A carrier with two rock drills slides 250 mm along two ground steel bars, 57.15 mm in diameter, at 100 mm/s. Each end of its two sleeves needs a plain bearing, in a bored seat 68 mm across and 60 mm deep. Grease is pumped into the sleeve between its two bearings. The worst-placed bearing carries about 7 kN while its drill works, with heavy vibration but no sliding. Clay dust and grit settle on the bars. With four to a machine, forty are made a year.

The bearing slides seldom, is shaken hard and lives in grit. Rolling bearings would dent the bar under the blows, so I choose a greased bush of phosphor bronze, turned from hollow bar.

It fills the seat's 60 mm. Less the groove and chamfers, 53 mm bears on the bar: 7,000 N / (57.4 × 53) = 2.3 MPa, which is light for bronze.

The outside is 68.09 mm, a press fit of 0.09 mm. Pressing closes the bore by roughly 0.08 mm, so I turn it to 57.38 mm and expect about 0.15 mm of play on the bar. That leaves room for a grease film and for slight misalignment between the sleeve's ends.

Near the outer end, a groove 5 mm wide and 64.4 mm across holds a felt ring. It wipes the bar before the 48 mm of bronze behind it get there. The 6 mm lip in front of it runs on the unwiped bar and will wear first; without the lip, the pressure is 7,000 N / (57.4 × 48) = 2.5 MPa, which is still light. Chamfers of 1 mm help the pressing and lead the bar in.

The model, in FreeCAD:

```python
"""Carrier bush."""

import FreeCAD as App
import Part
from FreeCAD import Vector

BUSH_PRESS = 0.09
BUSH_PLAY = 0.18
BAR_D = 57.15
SLEEVE_BUSH_D = 68
SLEEVE_BUSH_L = 60
WIPER_Z, WIPER_L, WIPER_D = 6, 5, 64.4


def section(*corners):
    """Half the section of a round piece, through corners (radius, z), or (radius, z, chamfer)."""
    spots, out = [Vector(c[0], 0, c[1]) for c in corners], []
    for k, c in enumerate(corners):
        near = (spots[k - 1], spots[(k + 1) % len(spots)])
        out += [spots[k] + (n - spots[k]).normalize() * c[2] for n in near] if len(c) > 2 else [spots[k]]
    return Part.Face(Part.makePolygon(out + [out[0]]))


def make_carrier_bush():
    inner, outer, groove = (BAR_D + BUSH_PLAY + 0.05) / 2, (SLEEVE_BUSH_D + BUSH_PRESS) / 2, WIPER_D / 2
    profile = section(
        (inner, 0, 1),
        (outer, 0, 1),
        (outer, SLEEVE_BUSH_L, 1),
        (inner, SLEEVE_BUSH_L, 1),
        (inner, WIPER_Z + WIPER_L),
        (groove, WIPER_Z + WIPER_L),
        (groove, WIPER_Z),
        (inner, WIPER_Z),
    )
    return profile.revolve(Vector(0, 0, 0), Vector(0, 0, 1), 360)


result = make_carrier_bush()
Part.show(result)
```
